Design the main member of a small crane's forearm. Elbow and wrist pivots are 410 mm apart, and a solid steel eye is welded to each end of your part, 18 mm from its pivot. The elbow end runs between plates 42 mm apart.

Measured from the elbow pivot:
- A cylinder pushes on lugs at 125 mm. They stand on a steel pad, 44 mm long, 32 wide and 3 thick, that is welded to the inner face.
- Two hose clips sit on the outer face at 210 and 280 mm, 10 mm to one side of the middle.
- A small junction box sits on the inner face, with fixings at 299 and 333 mm on the middle line.

Clips and box use M4 screws and are fitted after painting.

At worst the wrist carries 174 N across the forearm in its swinging plane, or a hand pushes the gripper sideways with 150 N, 90 mm below the wrist. The gripper hangs nearly upright, while the forearm swings from level to 27° past straight down. Weight here costs lifting force at the shoulder. Indoor use, 3 a year.

Both loads bend the forearm, one in each direction, and the sideways one can twist it too, so a closed section suits it better than flat bars. I take rectangular S235 tube, 40 wide, 25 deep and 2 mm thick. It passes between the elbow's plates with 1 mm each side.

In the swinging plane the worst place is the cylinder's lugs: 174 N x 285 mm = 50 N m. On about 1,870 mm³ that is 27 MPa. A sideways push is worst when the forearm hangs down in line with the gripper: 150 N x 482 mm = 72 N m at the elbow end, and 29 MPa. With the forearm level it bends the tube less, and twists it with 13.5 N m, which is only 4 MPa of shear. A thinner wall would carry that too, but 2 mm is easier to weld to solid eyes.

The tube is sawn to 374 mm, which is 410 less 18 at each end. Both ends are square.

A 2 mm wall is too thin to tap for M4, and nobody can reach a nut inside. Four 6 mm holes, countersunk to 7.4, take flush rivet nuts. They are drilled in a jig, through one wall only.

CAD program (CadQuery, mm):

```python
"""Forearm tube."""

import cadquery as cq

LINK_W, LINK_WALL, LINK_R = 40, 2, 3  # EN 10305-5 tube
FOREARM_L = 410
FOREARM_H = 25
FOREARM_EYE = 18
BOX_X = 316
BOX_SCREW = 17
FOREARM_CLIPS = (210, 280)
CLIP_FOOT = 10
RIVET_NUTS = {4: (6, 3.5, 8.5), 5: (7, 4.5, 10), 8: (11, 5, 14)}  # hole, depth to the thread, length as set

height = FOREARM_H
eye = FOREARM_EYE
length = FOREARM_L - 2 * eye
rivet_hole = RIVET_NUTS[4][0]
sink = rivet_hole + 1.4

bore = (
    cq.Workplane("YZ", origin=(eye, 0, 0))
    .rect(LINK_W - 2 * LINK_WALL, height - 2 * LINK_WALL)
    .extrude(length)
    .edges("|X")
    .fillet(LINK_R - LINK_WALL)
)
tube = (
    cq.Workplane("YZ", origin=(eye, 0, 0))
    .rect(LINK_W, height)
    .extrude(length)
    .edges("|X")
    .fillet(LINK_R)
    .cut(bore)
)

# Rivet nut holes, each through one wall only
top = cq.Workplane("XY", origin=(0, 0, height / 2))
bottom = cq.Workplane(cq.Plane(origin=(0, 0, -height / 2), xDir=(1, 0, 0), normal=(0, 0, -1)))

result = (
    tube.copyWorkplane(top)
    .pushPoints([(x, -CLIP_FOOT) for x in FOREARM_CLIPS])
    .cskHole(rivet_hole, sink, 90, depth=height / 2)
    .copyWorkplane(bottom)
    .pushPoints([(BOX_X + x, 0) for x in (-BOX_SCREW, BOX_SCREW)])
    .cskHole(rivet_hole, sink, 90, depth=height / 2)
)
```
